Design the inner half of a folding drone arm. It runs from the body to a hinge and also carries the motor's wires. Distances are from the craft's centre, along the arm.

- It starts at a stop at 72.5. Half-round seats for a 40 mm tube hold it at 87 and 145. A rubber seal for 40 mm grips it from 154 to 163; the tube is pushed through it from outside.
- At 116 an M3 screw from above enters the top wall, its tip 16.5 mm from the axis.
- A rubber plug for a round 37 mm bore goes in from the inboard end. Its outboard face needs a step at 128.
- The hinge's housing, bore 39.62 mm, is pressed on from 263 to its stop at 324. Through each side come two M3 x 8 screws, at 275 and 305, with their heads seated 23.5 mm from the axis. The tube must hold them.

The rotor lifts with 216 N at 700. Outdoors, wet; 12,000 a year.

Bending is worst at the outer seat: 216 N × 555 mm = 120 N m. A 40 mm tube with a 1.5 mm wall has 1,683 mm³, so it sees 71 MPa, which 6061-T6 bears easily.

A 1.5 mm wall can't hold M3 threads, though. I therefore extrude the tube with two flats inside, 31 mm apart, which leave 4.35 mm of wall behind the hinge screws. Their tips end flush with the flats, so they can't chafe the wires.

- From the inboard end the bore is turned to 37 mm as far as 128. Where the flats begin, they form the plug's step.
- The hinge end is turned to 39.7 mm, a press of 0.08 mm in the housing, and its mouth flares for the wires.
- The inboard end has a slim chamfer that leads it through the seal.
- A 3.2 mm hole in the top wall takes the retaining screw.

The tube is 251.5 mm long and anodised against the wet.

The part in build123d (millimetres):

```python
"""Inner tube. An extrusion, turned at both ends. Origin on its axis at the hinge pivot's station, 328 mm from the craft's centre; x runs outward, z up."""

import math
from build123d import *

DRAFT = 1.0  # walls and bosses of mouldings
CLAMP_AT = 116
TUBE_D, TUBE_WALL = 40, 1.5
ARM_ROOT = 72.5
HINGE_R = 328
HOUSING_START = -65
HOUSING_FLANGE = 4
SIDE_SCREWS = (-53, -23)
SPIGOT_D = 39.7
TUBE_LEAD_IN = 0.5
TUBE_FLATS, RETAINER_HOLE = 31, 3.2  # its bore has two flats, behind which the wall takes the hinge screws
BUNG_AT = 128  # its outer face, from the centre: every screw hole of the hinge lies outside it


def lean(length, draft=DRAFT):
    """How far a drafted wall moves sideways over that length."""
    return abs(length) * math.tan(math.radians(draft))


def peg(d, z0, z1, at=(0, 0), draft=DRAFT, plane=Plane.XY):
    """A boss or a cored hole, d across at z0, that narrows by the draft toward z1."""
    foot = Plane(plane.from_local_coords((*at, z0)), x_dir=plane.x_dir, z_dir=plane.z_dir * (z1 - z0))
    if not draft:
        return Solid.make_cylinder(d / 2, abs(z1 - z0), foot)
    return Solid.make_cone(d / 2, d / 2 - lean(z1 - z0, draft), abs(z1 - z0), foot)


def hole(d, z0, z1, at=(0, 0), plane=Plane.XY):
    return peg(d, z0, z1, at, 0, plane)


def cut(*tools):
    add(list(tools), mode=Mode.SUBTRACT)


def turned(profile, axis=Axis.Z, plane=Plane.XZ):
    """A solid of revolution from a closed profile of (radius, height), or (length, radius) about X."""
    return Solid.revolve(Face(Wire.make_polygon([plane.from_local_coords(p) for p in profile])), 360, axis)


ALONG_X = Plane.YZ  # sketches in y and z, extruded along +x
ALONG_Y = Plane.ZX  # sketches in z and x, extruded along +y


def about_x(profile):
    return turned(profile, Axis.X, Plane.XY)


r, bore, spigot, edge = TUBE_D / 2, TUBE_D / 2 - TUBE_WALL, SPIGOT_D / 2, TUBE_LEAD_IN
start, end, seat, step, core = ARM_ROOT - HINGE_R, -HOUSING_FLANGE, BUNG_AT - HINGE_R, HOUSING_START - 0.5, TUBE_FLATS / 2 - 0.5
with BuildPart() as tube:
    add(about_x([(start, bore + 0.3), (start, r - edge), (start + 3 * edge, r), (step - 1, r), (step, spigot), (end - 3 * edge, spigot),
                 (end, spigot - edge), (end, bore), (end - 6, core), (seat, core), (seat, bore), (start + 1, bore)]))
    with BuildSketch(ALONG_X.offset(seat)):
        Circle(bore)
        Rectangle(TUBE_FLATS, TUBE_D, mode=Mode.INTERSECT)
    extrude(amount=end - seat, mode=Mode.SUBTRACT)
    cut(*(hole(3, -TUBE_D, TUBE_D, (0, x), ALONG_Y) for x in SIDE_SCREWS))  # M3
    cut(Pos(CLAMP_AT - HINGE_R, 0) * turned([(0, 0), (RETAINER_HOLE / 2, 0), (RETAINER_HOLE / 2, r - 0.3), (RETAINER_HOLE / 2 + 0.3, r), (0, r)]))

result = tube.part
```
